This part turns a robot's moving link, at 30 rpm with up to 13 N m, in torque or in tilt. Zero is the face that meets the gear cup; forwards is positive. The cup's boss has an 11 mm bore, is 2 mm thick, and takes six M2.5 × 6 screws and two 2.5 mm dowels on 17 mm; a 1.21 mm ring lies under the heads. A crossed roller bearing, bore 25 mm, sits at 2.6 to 10.6 mm, and its inner ring must be clamped from behind. A seal for a 30 mm shaft runs at 11.3 to 15.3 mm. The link seats at 18.6 mm, on a 30 mm h7 pilot, with six M3 screws and two 3 mm dowels on 19.5 mm. A cable tube is pressed in from the front: 9 mm over 10 mm of length, with a 12 × 1 mm collar that may not stand out. Grease inside; 1,200 a year.

The part is a seal track, a bearing journal and a set of small threads at once, so I make it of 42CrMo4, turned from bar and ground where it matters.

A 10.995 mm spigot centres the cup; with the 9 mm tube bore through it, its wall is 1 mm. Behind the 24.995 mm journal I cut an M25 × 0.5 thread with a relief groove, for a ring nut that pulls the bearing against the 30 mm collar. That collar runs on to the front, where it is both the seal's track and the link's pilot.

At peak the two cup dowels carry 13 / 0.0085 / 2 = 765 N each, or 156 N/mm² in shear, without counting the screws. Screw and dowel holes are blind from both ends, with solid metal between, so grease can't pass through them. A recess 12.2 mm wide and 1 mm deep takes the tube's collar flush.

CAD program (CadQuery, mm):

```python
"""Output flange A. The cup is bolted and dowelled to its rear, and the moving link to its face"""

import math
import cadquery as cq


class Bolts:
    """Screws or pins, or their holes of that depth."""

    def __init__(self, thread, length, circle, angles):
        self.thread, self.length, self.circle, self.angles = thread, length, circle, angles


class Ring:
    def __init__(self, bore, od, width):
        self.bore, self.od, self.width = bore, od, width


class Thread:
    def __init__(self, pitch, drill, clear, head, key):
        self.pitch, self.drill, self.clear, self.head, self.key = pitch, drill, clear, head, key


def even(count, first=0):
    return tuple(first + k * 360 / count for k in range(count))


THREADS = {
    1.6: Thread(0.35, 1.25, 1.8, 3, 1.5),
    2: Thread(0.4, 1.6, 2.2, 3.8, 1.5),
    2.5: Thread(0.45, 2.05, 2.7, 4.5, 2),
    3: Thread(0.5, 2.5, 3.2, 5.5, 2.5),
    4: Thread(0.7, 3.3, 4.3, 7, 3),
    5: Thread(0.8, 4.2, 5.3, 8.5, 4),
}
SIZES = dict(
    # Motor
    stator_z=(22.4, 23.4, 26.2, 32),
    stack=(4, 6.5, 8, 12),
    # Bearings and seals
    front_bearing=(Ring(20, 27, 4), Ring(25, 32, 4), Ring(30, 37, 4), Ring(35, 44, 5)),  # 6704 to 6707
    tube_bearing=(Ring(8, 12, 3.5), Ring(10, 15, 4), Ring(12, 18, 4), Ring(15, 21, 4)),  # MR128, 6700 to 6702
    output_bearing=(Ring(25, 41, 8), Ring(30, 46, 8), Ring(30, 55, 10), Ring(50, 80, 13)),  # crossed rollers
    output_seal=(Ring(30, 37, 4), Ring(35, 42, 4), Ring(40, 47, 4), Ring(60, 70, 5)),
    input_seal=(Ring(22, 28, 4), Ring(28, 35, 4), Ring(32, 42, 4), Ring(38, 48, 4)),
    nut=(2.5, 2.5, 2.5, 3.5),  # of the output bearing's nut
    nut_pitch=(0.5, 0.5, 0.5, 0.75),
    # Reducer, ordered with the maker's own hole patterns
    cup_length=(11, 14, 17, 22),
    cup_boss=(Ring(11, 23, 2), Ring(16, 30, 2.4), Ring(16, 32, 3), Ring(26, 48, 3)),
    clamp_ring=(1.21, 1.52, 1.52, 2.28),  # sheet thickness
    cup_screws=(Bolts(2.5, 6, 17, even(6, 30)), Bolts(3, 8, 23, even(8, 22.5)), Bolts(4, 10, 23, even(8, 22.5)), Bolts(4, 10, 40, even(12, 15))),
    # At 400 N/mm2 in shear these alone carry 33, 130, 130 and 400 N m
    cup_pins=(Bolts(2.5, 6, 17, even(2)), Bolts(3, 8, 23, even(4)), Bolts(3, 8, 23, even(4)), Bolts(4, 10, 40, even(4))),
    # Output side
    recess=(12.2, 16.2, 16.2, 32),  # in the output face: it takes the tube's collar, and saves weight
    recess_depth=(1, 9, 9, 20),
    output_holes=(Bolts(3, 5, 19.5, even(6)), Bolts(3, 5, 24.5, even(8)), Bolts(4, 6, 24, even(8)), Bolts(5, 8, 41, even(12))),
    output_pins=(Bolts(3, 5, 19.5, even(2, 30)), Bolts(3, 5, 24.5, even(4, 22.5)), Bolts(3, 6, 24, even(4, 22.5)), Bolts(4, 7, 44, even(4, 15))),
)
EDGE = 0.3  # lead-in chamfer
BREAK = 0.15  # broken edge
JOURNAL_PLAY = 0.005  # of a ground one
NUT_GAP = 0.1  # between the bearing nut and the cup
RELIEF = 1.1  # width of the groove that a fine thread runs out in
REAM_STOCK, REAM_ROOM = 0.2, 0.7  # the drill is so much thinner than the reamer, and goes so much deeper
AIR = 0.5  # least room between turning and standing faces
ROTOR_STOP = 0.7
PLATE_LIP = 0.8
CAM_SETBACK = 0.3
SEAL_SHOULDER = 0.7
FLANGE_PROUD = 3  # the pilot for the moving link


class Module:
    """One column of SIZES, and the stations and diameters that follow from it."""

    def __init__(self, letter):
        s = self
        for name, values in SIZES.items():
            setattr(s, name, values["ABCD".index(letter)])

        # Tube and encoders
        s.tube_seat = s.tube_bearing.bore + 1

        # Motor and front bearing
        s.stator_front = s.stator_z + s.stack
        s.web_front = s.stator_front + ROTOR_STOP
        s.front_bearing_z = s.web_front + AIR
        s.front_bearing_front = s.front_bearing_z + s.front_bearing.width
        s.input_seal_z = s.front_bearing_front + PLATE_LIP

        # Reducer
        s.cam_z = s.input_seal_z + s.input_seal.width + AIR
        s.teeth_z = s.cam_z - CAM_SETBACK
        s.cup_front = round(s.teeth_z + s.cup_length, 2)
        s.clamp_z = s.cup_front - s.cup_boss.width - s.clamp_ring
        s.cup_pin_depth = s.cup_pins.length - s.cup_boss.width + 0.2

        # Output
        s.nut_z = s.cup_front + NUT_GAP
        s.output_bearing_z = s.nut_z + s.nut
        s.output_bearing_front = s.output_bearing_z + s.output_bearing.width
        s.output_journal = s.output_bearing.bore - JOURNAL_PLAY
        s.output_seal_z = s.output_bearing_front + SEAL_SHOULDER
        s.retainer_front = s.output_seal_z + s.output_seal.width + EDGE
        s.output_z = s.retainer_front + FLANGE_PROUD
        s.recess_z = s.output_z - s.recess_depth


FORWARD, BACK = 1, -1


def spots(bolts):
    """x, y of each hole of a bolt circle."""
    return [(bolts.circle / 2 * math.cos(math.radians(a)), -bolts.circle / 2 * math.sin(math.radians(a))) for a in bolts.angles]


def outline(origin, *corners):
    """The closed half section (radius, z) through corners (diameter, station[, chamfer]), with z = 0 at that origin."""
    points = [(c[0] / 2, round(c[1] - origin, 4)) for c in corners]
    result = []
    for k, corner in enumerate(corners):
        r, z = points[k]
        if len(corner) == 2:
            result.append((r, z))
            continue
        for other in (points[k - 1], points[(k + 1) % len(points)]):
            share = corner[2] / math.dist(other, (r, z))
            result.append((r + (other[0] - r) * share, z + (other[1] - z) * share))
    return result


def bore_holes(part, bolts, diameter, z, way, depth):
    holes = cq.Workplane("XY", origin=(0, 0, z)).pushPoints(spots(bolts)).circle(diameter / 2).extrude(way * depth)
    return part.cut(holes)


def thread_depth(bolts, grip):
    """The thread runs on past the tip of a screw that passes that grip."""
    return bolts.length - grip + 1.6 * THREADS[bolts.thread].pitch


def drill_depth(bolts, depth):
    return depth + 1.6 * THREADS[bolts.thread].pitch


def drilled_holes(part, bolts, drill, z, way, depth):
    """Blind holes from the face at z, with the drill's point."""
    point = cq.Solid.makeCone(drill / 2, 0, 0.3 * drill, cq.Vector(0, 0, z + way * depth), cq.Vector(0, 0, way))
    points = cq.Workplane("XY").pushPoints(spots(bolts)).eachpoint(lambda loc: point.moved(loc))
    return bore_holes(part, bolts, drill, z, way, depth).cut(points)


def tapped_holes(part, bolts, z, way, depth):
    part = bore_holes(part, bolts, bolts.thread, z, way, depth)
    return drilled_holes(part, bolts, THREADS[bolts.thread].drill, z, way, drill_depth(bolts, depth))


def reamed_holes(part, pins, z, way, depth):
    part = bore_holes(part, pins, pins.thread, z, way, depth)
    return drilled_holes(part, pins, pins.thread - REAM_STOCK, z, way, depth + REAM_ROOM)


def relief(diameter, pitch):
    """The diameter of the groove that a thread runs out in."""
    return diameter - 1.6 * pitch


def output_flange_outline(s):
    spigot, thread, body, collar = s.cup_boss.bore - JOURNAL_PLAY, s.output_bearing.bore, s.output_journal, s.output_seal.bore
    end, sunk = s.clamp_z + 0.2, s.recess_z
    return outline(s.cup_front, (s.tube_seat, end, BREAK), (spigot, end, EDGE), (spigot, s.cup_front), (thread, s.cup_front, 0.4),
                   (thread, s.output_bearing_z), (body, s.output_bearing_z + RELIEF / 2), (body, s.output_bearing_front),
                   (collar, s.output_bearing_front, 0.5), (collar, s.output_z, EDGE),
                   (s.recess, s.output_z, BREAK), (s.recess, sunk), (s.tube_seat, sunk, EDGE))


def flange_relief_z(s):
    return s.output_bearing_z - s.cup_front + RELIEF / 2 - 0.2


s = Module("A")

flange = cq.Workplane("XZ").polyline(output_flange_outline(s)).close().revolve(360, (0, 0, 0), (0, 1, 0))
groove = (
    cq.Workplane("XZ")
    .moveTo(relief(s.output_bearing.bore, s.nut_pitch) / 2, flange_relief_z(s))
    .rect(1, RELIEF, centered=(False, True))
    .revolve(360, (0, 0, 0), (0, 1, 0))
)
flange = flange.cut(groove)
flange = tapped_holes(flange, s.cup_screws, 0, FORWARD, thread_depth(s.cup_screws, s.cup_front - s.clamp_z))
flange = reamed_holes(flange, s.cup_pins, 0, FORWARD, s.cup_pin_depth + AIR)
flange = tapped_holes(flange, s.output_holes, s.output_z - s.cup_front, BACK, s.output_holes.length)
flange = reamed_holes(flange, s.output_pins, s.output_z - s.cup_front, BACK, s.output_pins.length)

result = flange
```
